Gripper fingers, sold separately, slide along this piece on the front of a robot arm's gripper servo.

Datum: the servo's axis, on its front flange face.
- Fingers hook into two parallel, outward-facing grooves, 2 mm wide, centred 4.7 mm in front of the flange face, with 36 mm between floors. They need at least 65 mm of length. The grooves run square to the line from the servo's axis to its tail, one on each side of the axis and equally far from it.
- Between the grooves turns a 22 mm horn whose face is 5 mm out. Finger links are screwed to it.
- A raised face, 20 mm wide and 1.5 mm high, runs from the horn to 28.5 mm toward the servo's tail.
- Flange screws: M2, 6.5 and 30.5 mm toward the tail, ±13.5 mm aside.
- Load: the horn's 1.5 N m can come back through blocked fingers.
- Indoor use, with sliding wear. Volume: 1,000 a year.

Grooves that face outward on both sides, a stepped back and thin rails would take several set-ups to mill. A mould gives them in one shot, with a slide on each side for its groove, so the piece is ABS and injection moulded.

The plate is 2.5 mm thick. Two rails, 73 mm long and 2.5 mm thick, stand on it to 7.2 mm. The 1 mm grooves leave about 1.5 mm of rail behind them, and 0.6 mm radii strengthen the rails' inner roots.

A 22.6 mm hole clears the horn. The servo's raised face needs a slot 20.6 mm wide, which would cut the plate under the lower rail. There a 0.8 mm bridge stays, 0.2 mm clear of that face, and stiffens the rail where it spans the gap: 5.5 mm deep in place of 4.7 mm.

Two legs run down to the rear screws. The four screws sit about 18 mm from their common centre, so 1.5 N m puts some 21 N on each.

The model, in CadQuery:

```python
"""Rail plate."""

import math
import cadquery as cq

M2_HOLE = 2.2
GRID = 8  # hole pitch of the whole kit
DRAFT, ROOT_R = 1, 0.6  # of the mouldings
FLANGE_W = 32
FLANGE_TO = 34
FLANGE_X = 13.5
FLANGE_YS = [-6.5 - k * GRID for k in range(4)]
FACE_PAD_W = 20
FACE_PAD_H = 1.5
HORN_D = 22
HORN_PLAY = 0.3
RAIL_L, RAIL_SPAN, RAIL_T, RAIL_H, RAIL_PLATE_T = 73, 38, 2.5, 7.2, 2.5
GROOVE_Z, GROOVE_W, GROOVE_DEPTH = 4.7, 2, 1
LEG_ROOT, LEG_KNEE = 23, -27
RAIL_HOLES = [(x, side * FLANGE_X) for x in (FLANGE_YS[0], FLANGE_YS[-1]) for side in (-1, 1)]


def both_sides(right):
    """A closed outline from its right half."""
    return right + [(-x, y) for x, y in reversed(right)]


def rail_grooves():
    """The two grooves in which fingers hook."""
    return (
        cq.Workplane("XY", origin=(0, 0, GROOVE_Z))
        .rarray(2 * (RAIL_SPAN - GROOVE_DEPTH), 1, 2, 1)
        .box(RAIL_SPAN, RAIL_L, GROOVE_W)
        .edges("|Y")
        .fillet(ROOT_R)
    )


half, slot = RAIL_SPAN / 2, FACE_PAD_W + 2 * HORN_PLAY
side = [(RAIL_L / 2, half), (RAIL_L / 2, -half), (LEG_ROOT, -half), (FLANGE_W / 2, LEG_KNEE), (FLANGE_W / 2, -FLANGE_TO)]
plate = (
    cq.Workplane("XY")
    .polyline([(x, y) for y, x in both_sides(side)])
    .close()
    .pushPoints([(0, 0)])
    .circle(HORN_D / 2 + HORN_PLAY)
    .pushPoints(RAIL_HOLES)
    .circle(M2_HOLE / 2)
    .extrude(RAIL_PLATE_T)
)
face_slot = cq.Workplane("XY", origin=(-FLANGE_TO, 0, 0)).box(
    FLANGE_TO, slot, RAIL_PLATE_T, centered=(False, True, False)
)  # for the servo's raised face
bridge = cq.Workplane("XY", origin=(-half, 0, FACE_PAD_H + 0.2)).box(
    RAIL_T + 1, slot, RAIL_PLATE_T - FACE_PAD_H - 0.2, centered=(False, True, False)
)  # the lower rail bridges that face
rails = (
    cq.Workplane("XY", origin=(0, 0, RAIL_PLATE_T))
    .rarray(RAIL_SPAN - RAIL_T, 1, 2, 1)
    .rect(RAIL_T, RAIL_L)
    .extrude(RAIL_H - RAIL_PLATE_T, taper=DRAFT)
)
plate = plate.cut(face_slot).union(bridge).union(rails)
plate = plate.faces(">Z").edges().chamfer(0.3)


def is_root(edge):
    """Whether an edge is the inner foot of a rail."""
    c = edge.Center()
    return math.isclose(c.z, RAIL_PLATE_T, abs_tol=1e-4) and math.isclose(abs(c.x), half - RAIL_T, abs_tol=1e-4)


plate = plate.edges("|Y").filter(is_root).fillet(ROOT_R)

result = plate.cut(rail_grooves())
```
